Two joints of a robot arm end their travel against buffers that crush. This block on the moving arm is what the buffers hit, from either side.

- Seat: a flat, round pad, 94 across, on an iron arm about 24 thick there. Its centre is 225 from the joint's axis at the shoulder and 192 at the elbow. One design serves both.
- Buffers: domed, 28 in diameter, with their axis 17 above the seat. Half way through the crush they push 12° outward from the tangent.
- Load: 130 kN at the shoulder, 75 kN at the elbow, rarely.
- Keep outside a radius of 200 about the shoulder's axis and 170 about the elbow's.
- It must be replaceable after a hit.
- 600 a year.

A 130 kN push has to go through a small block into an iron wall, from both directions. I mill it from C45 and black it.

The block is 40 long radially and 32 high, so the buffer meets it near mid-height. Its two struck faces lean 12° each, and its width grows from 67.5 at the inner end to 84.5 at the outer. Each face then stands square to the buffer half way through the crush, and the tube folds straight instead of skidding off.

Two M16 screws of class 12.9 hold it, 15 mm either side of the middle. Their heads are sunk 17 deep, out of the buffer's way. That leaves 15 mm of steel under the heads, and a 35 mm screw goes 20 mm into the iron.

With friction ignored and both screws bearing, shear is 130,000 / (2 × 157) = 414 MPa, hence the high class.

The part in FreeCAD (millimetres):

```python
"""Stop dog."""

import math
import FreeCAD as App
import Part
from FreeCAD import Vector


CLEARANCE = {3: 3.4, 4: 4.5, 5: 5.5, 6: 6.6, 8: 9, 10: 11, 12: 13.5, 16: 17.5, 20: 22}
COUNTERBORE = {4: 8, 6: 11, 8: 15, 10: 18, 12: 20, 16: 26, 20: 36}
DOG = dict(size=(40, 76, 32), lean=12, screws=dict(d=16, length=35, count=2, pcd=30, start=90), pad=46)  # one meets the shoulder's buffers, one the elbow's. pad: the seat's radius on the raw casting, which grows to 47 as it is faced


def polar(r, angle):
    return r * math.cos(math.radians(angle)), r * math.sin(math.radians(angle))


def bolt_circle(bolts, z=0):
    return [Vector(*polar(bolts["pcd"] / 2, bolts["start"] + k * 360 / bolts["count"]), z) for k in range(bolts["count"])]


def outline(corners):
    """A face through corners."""
    points = [Vector(x, y, 0) for x, y in corners]
    return Part.Face(Part.makePolygon(points + points[:1]))


def sunk(d, head, depth):
    """A clearance hole whose counterbore takes the screw's head."""
    hole = Part.makeCylinder(CLEARANCE[d] / 2, depth, Vector(0, 0, -depth))
    return hole.fuse(Part.makeCylinder(COUNTERBORE[d] / 2, head, Vector(0, 0, -head))).removeSplitter()


def make_stop_dog():
    """Its faces lean, to stand square to a buffer half way through its stroke. x points away from the axis."""
    long, wide, h = DOG["size"]
    lean = math.tan(math.radians(DOG["lean"]))
    screws = DOG["screws"]
    dog = outline([(x * long / 2, y * (wide + x * long * lean) / 2) for x, y in ((1, 1), (-1, 1), (-1, -1), (1, -1))]).extrude(Vector(0, 0, h))
    hole = sunk(screws["d"], screws["d"] + 1, h)
    return dog.cut([hole.translated(place) for place in bolt_circle(screws, h)])


result = make_stop_dog()
Part.show(result)
```
